The cart speaks its warnings through a box loudspeaker that hangs under the front sensor bar. Growers should be able to aim it up or down by hand.

Datum: the bar's underside, at the loudspeaker's middle.
- The bar has two M4 threads at 30 mm left and right.
- A cable comes down at the centre through a rubber grommet. Its lip is 11.6 mm wide and stands 3 mm below the bar.
- The loudspeaker is 112 mm wide, 116 high and 70 deep, and weighs 0.46 kg. It has an M5 thread in the middle of each side, for thumb screws. Its axis hangs 74 mm below the datum.

Expect spray, vibration and the odd knock from a stem. 50 a year.

Two side threads and a flat surface above call for a U. I fold it from 2 mm DC01 strip, 24 mm wide, laser-cut with all its holes. Bare DC01 would rust in the spray, so it is painted white all over after folding, cut edges included.

The arms stand 112 mm apart inside, exactly the loudspeaker's width, so the thumb screws clamp without first bending them in. Their 5.5 mm holes are 74 mm down. The loudspeaker's corner swings at most 68 mm from that axis, and the screw heads under the web are about 70 mm away, so its corners clear them at any tilt.

The web has two 4.5 mm holes for the bar's threads and a 13 mm hole in the middle, which clears the grommet's lip. Each arm ends 12 mm below the axis with corners rounded to 10 mm, because hands reach in there to turn the screws.

CAD program (build123d, mm):

```python
"""Speaker stirrup. z = 0 lies against the bar's underside."""

from build123d import *

SIDES = (-1, 1)
CUT = Mode.SUBTRACT
BAR_H = 72
BAR_Z = 549
LEAD_HOLE = 10
SPEAKER, SPEAKER_AT = (112, 116, 70), (-96, -522, 439)
STIRRUP_W, STIRRUP_T, STIRRUP_SCREW_X = 24, 2, 30


def rod(d, a, b, mode=Mode.ADD):
    a, b = Vector(a), Vector(b)
    with Locations(Plane((a + b) / 2, z_dir=b - a)):
        Cylinder(d / 2, (b - a).length, mode=mode)


def disc(d, z0, z1, mode=Mode.ADD):
    rod(d, (0, 0, z0), (0, 0, z1), mode)


def holes(d, points, z0, z1):
    with Locations(*points):
        disc(d, z0, z1, CUT)


def outline(corners, plane=Plane.XY):
    """A face from corners (x, y) or (x, y, radius)."""
    with BuildSketch(mode=Mode.PRIVATE) as sketch:
        Polygon(*[c[:2] for c in corners], align=None)
        for x, y, r in (c for c in corners if len(c) > 2):
            fillet(sketch.vertices().sort_by_distance((x, y, 0))[0], r)
    return plane * sketch.sketch.face()


def prism(corners, start, end, plane=Plane.XY, mode=Mode.ADD):
    extrude(outline(corners, plane.offset(start)), end - start, dir=plane.z_dir, mode=mode)


def folded(line, t, r=None):
    """Corners of a sheet's section: the metal lies to the left of the line, and square bends have the inside radius r."""
    r = r or t
    ways = [(Vector(b) - Vector(a)).normalized() for a, b in zip(line, line[1:])]
    near, far = [], []
    for k, (x, y) in enumerate(line):
        beside = ways[max(k - 1, 0):k + 1]
        radii = [(), ()] if len(beside) == 1 else [(r + t,), (r,)][::1 if beside[0].cross(beside[1]).Z > 0 else -1]
        near.append((x, y, *radii[0]))
        far.append((x - t * sum(w.Y for w in beside), y + t * sum(w.X for w in beside), *radii[1]))
    return near + far[::-1]


half, drop = SPEAKER[0] / 2 + STIRRUP_T, BAR_Z - BAR_H / 2 - SPEAKER_AT[2]
with BuildPart() as stirrup:
    prism(folded([(half, -drop - 12), (half, 0), (-half, 0), (-half, -drop - 12)], STIRRUP_T), -STIRRUP_W / 2, STIRRUP_W / 2, Plane.XZ)
    fillet(stirrup.edges().filter_by(Axis.X).group_by(Axis.Z)[0], 10)
    rod(5.5, (-half, 0, -drop), (half, 0, -drop), CUT)
    holes(4.5, [(s * STIRRUP_SCREW_X, 0) for s in SIDES], -STIRRUP_T, 0)
    disc(LEAD_HOLE + 3, -STIRRUP_T, 0, CUT)

result = stirrup.part
```
